Four motor controllers need a common panel on a vehicle frame. In use the frame is turned over and the panel hangs beneath it. Positions are x across and y along, from the frame's middle.

- Cross members, 30 mm wide, at y = -495, -160, 160 and 495. The last three have M5 threads at x = ±80 for countersunk screws; the first has none and takes sealant.
- Controllers, 2.5 kg each, are centred at (-68, -102), (76, -102), (-46, 402) and (80, 425). Each has four M5 foot screws, 94 apart across and 384 along; the first is turned by 5 degrees.
- The controllers must come off from their own side, with no hand behind the panel.
- Motor cables need the space beyond x = ±150.
- Shocks of 5 g, rain, 40 panels a year.

The load is only 10 kg, spread over a metre, so 12 mm plywood is stiff enough. It is routed in one set-up, with no tooling to pay for at 40 a year. Bare plywood does not stand the rain: it soaks at its routed edges and 22 holes, swells and comes apart. So I chose plywood with weatherproof glue, EN 314-2 class 3, and two coats of exterior varnish on faces, edges and holes before the T-nuts go in. Their prongs pierce the varnish on the back, which is on top in use, so each T-nut is pressed in on a ring of sealant under its flange. The varnish adds drying time but still no tooling.

The main panel is 290 x 1,000 mm, inside the cable space. The two far controllers have their end feet at y = 594 and 617, well past the last cross member. There I run the panel on as a tongue to y = 632, 255 mm wide. At 5 g the far feet bend it with about 14 N m, or 2 MPa.

Six countersunk 5.5 mm holes match the threaded members, and the blank end is bonded. The sixteen foot positions are 6.3 mm holes for M5 T-nuts pressed in from the back, so each controller unscrews from its own side.

CAD program (build123d, mm):

```python
"""Upper deck, drawn with the frame on its back: z = 0 lies on the cross members, and the controllers stand on the +z face.

In use it is the other way up. Of the six controllers listed, the two at LOWER_Z are on another deck and get no holes here.

Plywood with weatherproof glue, EN 314-2 class 3. Faces, edges and holes get two coats of exterior varnish; then the T-nuts are
pressed in from the back, each on a ring of sealant under its flange.
"""

from build123d import *

FRAME_L = 1020
FRAME_H = 380
TUBE = 30
END_Y, MID_Y = (FRAME_L - TUBE) / 2, 160
CROSS_YS = (-END_Y, -MID_Y, MID_Y, END_Y)
DECK_T, DECK_SCREW_X = 12, 80
UPPER_DECK_W, UPPER_DECK_L, UPPER_DECK_Y = 290, 1000, -10
TONGUE_X, TONGUE_END = -110, 632  # the upper deck runs on under the far controllers
UPPER_Z, LOWER_Z = FRAME_H + DECK_T, TUBE + DECK_T
DECK_HOLE_D, SINK_D = 5.5, 11.2  # for ISO 10642 M5
T_NUT_D = 6.3
CASE_L = 360
FOOT_HOLE = (47, 11)
GASKET_T = 1.5
GASKET_SQUEEZE = 0.6
PLATE_Y = CASE_L / 2 + GASKET_T - GASKET_SQUEEZE
CONTROLLER_SPOTS = [(-135, -130, LOWER_Z, 180), (115, -130, LOWER_Z, 180), (-68, -102, UPPER_Z, 5), (76, -102, UPPER_Z, 0), (-46, 402, UPPER_Z, 0), (80, 425, UPPER_Z, 0)]
CONTROLLERS = [Location((x, y, z), (0, 0, turn)) for x, y, z, turn in CONTROLLER_SPOTS]
CASE_ENDS = [Pos(0, PLATE_Y, 0), Rot(0, 0, 180) * Pos(0, PLATE_Y, 0)]
FEET = [(place * end * Pos(s * FOOT_HOLE[0], FOOT_HOLE[1], 0)).position for place in CONTROLLERS for end in CASE_ENDS for s in (-1, 1)]
UPPER_NUTS = [(foot.X, foot.Y) for foot in FEET if foot.Z > FRAME_H]
UPPER_SCREWS = [(s * DECK_SCREW_X, y) for y in CROSS_YS[1:] for s in (-1, 1)]


def deck(outline, screws, nuts):
    with BuildPart() as panel:
        extrude(outline, DECK_T)
        with Locations(*[(x, y, DECK_T) for x, y in screws]):
            CounterSinkHole(DECK_HOLE_D / 2, SINK_D / 2, counter_sink_angle=90)
        with Locations(*nuts):
            Hole(T_NUT_D / 2)
    return panel.part


half, start, end = UPPER_DECK_W / 2, UPPER_DECK_Y - UPPER_DECK_L / 2, UPPER_DECK_Y + UPPER_DECK_L / 2
with BuildSketch() as outline:
    Polygon((-half, start), (half, start), (half, TONGUE_END), (TONGUE_X, TONGUE_END), (TONGUE_X, end), (-half, end), align=None)
    fillet(outline.vertices().filter_by_position(Axis.Y, end, TONGUE_END), 6)
    fillet(outline.vertices().group_by(Axis.Y)[0], 2)

result = deck(outline.sketch, UPPER_SCREWS, UPPER_NUTS)
```
